- Five cables leave a small junction box on a robot's head through one notch. This part keeps rain and dust out round them.
- Notch: 10 mm wide, 50 mm high and 6 mm deep along the cables. A flat metal plate closes its top.
- Cables, by distance below that plate: 1.6 and 1.2 mm in diameter, both at 23 mm, 2.2 mm to either side of the middle; then on the middle line 4 mm at 30 mm, 3 mm at 38 mm and 3 mm at 45 mm.
- The cables already carry plugs of 7 x 3.6 mm, and stay plugged in while the box is closed over them.
- The head tilts and shakes, but the cables do not slide here.
- Yearly need: 60.

Finished cables cannot be threaded through holes smaller than their plugs, so the seal must open. I make it from soft closed-cell foam and slit it with a knife to each hole; the notch then presses the slits shut.

That pressure comes from oversize. The free piece is 13.6 × 53.6 mm, 1.8 mm more than the notch on every side. Across the width this squeezes the foam by about a quarter, which closes it on the cables as well as on the walls. The top edge is pressed by the plate in the same way.

The holes are only 0.1 mm larger than their cables, so the squeeze closes them fully. The two thin cables keep 2.9 mm of foam between them. The thickness is 6 mm, the notch's full depth. The outline and the holes are laser cut from sheet in one pass, for a drill would grab and tear foam this soft.

The part in build123d (millimetres):

```python
"""Lead seal. Closes the notch in the junction box round the leads, and is slit to each of them with a knife. Drawn free: the notch squeezes it.
y points up, and the underside of the plate that closes the notch lies at y = 18."""

from build123d import *

BED_Z = (18, 26)
BOX_LEADS = {"encoder": (2.2, -5, 1.6), "aerial": (-2.2, -5, 1.2), "mast": (0, -12, 4), "pod": (0, -20, 3), "sight": (0, -27, 3)}  # x, y and diameter of each cable
LEAD_SEAL = (10, 50, 6)
SEAL_SQUEEZE = 1.8


def span(xs, ys, radius=0, mode=Mode.ADD):
    """A rectangle between two x and two y."""
    with Locations((sum(xs) / 2, sum(ys) / 2)):
        size = abs(xs[1] - xs[0]), abs(ys[1] - ys[0])
        return RectangleRounded(*size, radius, mode=mode) if radius else Rectangle(*size, mode=mode)


def discs(points, diameter, mode=Mode.SUBTRACT):
    with Locations(*points):
        Circle(diameter / 2, mode=mode)


wide, high, thick = LEAD_SEAL
with BuildPart() as part:
    with BuildSketch():
        span((-wide / 2 - SEAL_SQUEEZE, wide / 2 + SEAL_SQUEEZE), (BED_Z[0] - high - SEAL_SQUEEZE, BED_Z[0] + SEAL_SQUEEZE))
        for x, z, diameter in BOX_LEADS.values():
            discs([(x, z)], diameter + 0.1)
    extrude(amount=thick)

result = part.part
```
